- One link of a toy robot's track; 22 identical ones make a closed loop, snapped together by a child.
- Hinge pitch 11.2 mm. Links lie straight on the runs and turn 30 degrees to each other round the sprockets.
- Sprocket, from its axle: 12 teeth, 4.9 mm wide and narrowing to 3.7 mm at their tips, 24.4 mm out. Between them are hinge seats of 2.77 mm radius, their centres 21.6 mm out. A drum of 18 mm radius, 20 mm wide, lies under the teeth.
- The floor is 30 mm below the axle.
- A wall stands 17.3 mm inboard of the teeth's middle; the track can wander sideways by about 1.9 mm.
- Pull: 10 N when the track is held fast.
- Dusty floors and carpet, no lubrication.
- 880,000 a year.

Acetal suits a hinge that must snap, spring and run dry. At 880,000 a year, an injection mould with two slides for the pegs and eyes pays.

Each link has a tongue with two pegs and a fork whose eyes snap over the next link's pegs. The tongue's knuckle has a 2.6 mm radius and so keeps 0.17 mm from its seat. The fork is about 5.4 mm wide inside, so its cheeks also guide the track on the 4.9 mm teeth.

The pegs are 2.8 mm thick in 3 mm eyes and reach about 0.7 mm into each cheek. The ramp toward the sprocket leaves about 1.2 mm² of each, seen along the pull, so at 10 N they bear 10 / (2 × 1.2) = 4.2 MPa, still little for acetal. Ramps of 30 degrees ahead and toward the sprocket let the fork spread; the quarter that takes the pull keeps its full length.

The pad is 10.6 mm long, which leaves a 0.6 mm gap on the runs, and 29.5 mm wide, 2.55 mm from the wall. A zigzag tread 0.6 mm high brings it to the floor.

The part in CadQuery (millimetres):

```python
"""Track link. x along the track, z outward from the line of the hinges."""

import math
import cadquery as cq

PITCH = 8
DRAFT = 0.5
LINK_PITCH = 11.2
PAD_LENGTH, PAD_WIDTH, PAD_THICK, PAD_TOP, PAD_CORNER = 10.6, 29.5, 1.4, 8.5, 0.8
PAD_HOLE, PAD_HOLE_X, TREAD_HEIGHT, TREAD_RIB, TREAD_STEP = 4.6, 0.8, 0.6, 1.8, 3.4
KNUCKLE_R, TONGUE_WIDTH, CHEEK_THICK, CHEEK_PLAY = 2.6, 5, 1.2, 0.15
CHEEK_REAR = -3.7
PEG, PEG_LENGTH, PEG_CORE, EYE = 2.8, 0.9, 1.3, 3
PEG_RAMP = 30  # degrees; the ramps spread the fork under a push of about 27 N


def lean(height, draft=DRAFT):
    return abs(height) * math.tan(math.radians(draft))


def fork_room():
    """Between a link's cheeks, with draft toward the sprocket."""
    half, under, far = TONGUE_WIDTH / 2 + CHEEK_PLAY, PAD_TOP - PAD_THICK, 4 * PITCH
    return (
        cq.Workplane("YZ", origin=(LINK_PITCH / 2 - KNUCKLE_R, 0, 0))
        .polyline([(half, under), (-half, under), (-half - lean(far, 0.6), under - far), (half + lean(far, 0.6), under - far)])
        .close()
        .extrude(-far)
    )


def link_pegs():
    """Each peg is ramped ahead, to join the chain, and toward the sprocket, to close it. The quarter that bears the pull keeps its length."""
    foot, rise = TONGUE_WIDTH / 2, PEG * math.tan(math.radians(PEG_RAMP))
    ramp = [(PEG / 2 + 0.1, foot - 0.1), (0.1 - PEG / 2, foot - 0.1 + rise), (-PEG, foot + rise)]
    outline = [(x, -y) for x, y in ramp[::-1]] + ramp
    pegs = cq.Workplane("XZ").circle(PEG / 2).extrude(TONGUE_WIDTH / 2 + PEG_LENGTH, both=True)
    for plane in (cq.Plane.XY(), cq.Plane((0, 0, 0), (0, 0, -1), (1, 0, 0))):
        pegs = pegs.intersect(cq.Workplane(plane).polyline(outline).close().extrude(PEG, both=True))
    return pegs


hinge, under = LINK_PITCH / 2, PAD_TOP - PAD_THICK
reach = PAD_LENGTH / 2 - 0.4

# two zigzag ribs
tread = cq.Workplane("XY", origin=(0, 0, PAD_TOP))
for back in (0, -TREAD_STEP):
    wave = [(back + reach * (-1) ** k, k * PITCH) for k in range(-2, 3)]
    tread = tread.polyline(
        [(x + TREAD_RIB / 2, y) for x, y in wave] + [(x - TREAD_RIB / 2, y) for x, y in wave[::-1]]
    ).close()
tread = tread.extrude(TREAD_HEIGHT).intersect(
    cq.Workplane("XY", origin=(0, 0, PAD_TOP)).rect(2 * reach, PAD_WIDTH - 1).extrude(TREAD_HEIGHT)
)

# the fork
front = hinge - KNUCKLE_R - 0.3
fork = (
    cq.Workplane("XZ")
    .moveTo(-hinge, -KNUCKLE_R)
    .lineTo(front, -KNUCKLE_R)
    .lineTo(front, under)
    .lineTo(CHEEK_REAR, under)
    .lineTo(CHEEK_REAR, math.sqrt(KNUCKLE_R**2 - (CHEEK_REAR + hinge) ** 2))
    .threePointArc((-hinge - KNUCKLE_R, 0), (-hinge, -KNUCKLE_R))
    .close()
    .moveTo(-hinge, 0)
    .circle(EYE / 2)
    .extrude(TONGUE_WIDTH / 2 + CHEEK_PLAY + CHEEK_THICK, both=True)
    .cut(fork_room())
)

# the pad, thicker in the middle to draw off the side cores
pad = (
    cq.Workplane("YZ")
    .polyline([
        (-PAD_WIDTH / 2, PAD_TOP), (-PAD_WIDTH / 2, under), (0, under - lean(PAD_WIDTH / 2, 1)),
        (PAD_WIDTH / 2, under), (PAD_WIDTH / 2, PAD_TOP),
    ])
    .close()
    .extrude(PAD_LENGTH / 2, both=True)
    .edges("|Z")
    .fillet(PAD_CORNER)
)
pad_holes = (
    cq.Workplane("XY")
    .pushPoints([(PAD_HOLE_X, PITCH), (PAD_HOLE_X, -PITCH)])
    .circle(PAD_HOLE / 2)
    .extrude(2 * PAD_TOP)
)

# the tongue, whose knuckle lies between the sprocket's teeth
tongue = (
    cq.Workplane("XZ")
    .moveTo(hinge - KNUCKLE_R, under)
    .lineTo(hinge - KNUCKLE_R, 0)
    .threePointArc(
        (hinge, -KNUCKLE_R),
        (PAD_LENGTH / 2, math.sqrt(KNUCKLE_R**2 - (PAD_LENGTH / 2 - hinge) ** 2)),
    )
    .lineTo(PAD_LENGTH / 2, under)
    .close()
    .extrude(TONGUE_WIDTH / 2, both=True)
)
peg_core = cq.Workplane("XZ").center(hinge, 0).circle(PEG_CORE / 2).extrude(PAD_WIDTH / 2, both=True)

result = (
    fork.union(pad)
    .union(tread)
    .cut(pad_holes)
    .union(tongue)
    .union(link_pegs().translate((hinge, 0, 0)))
    .cut(peg_core)
)
```
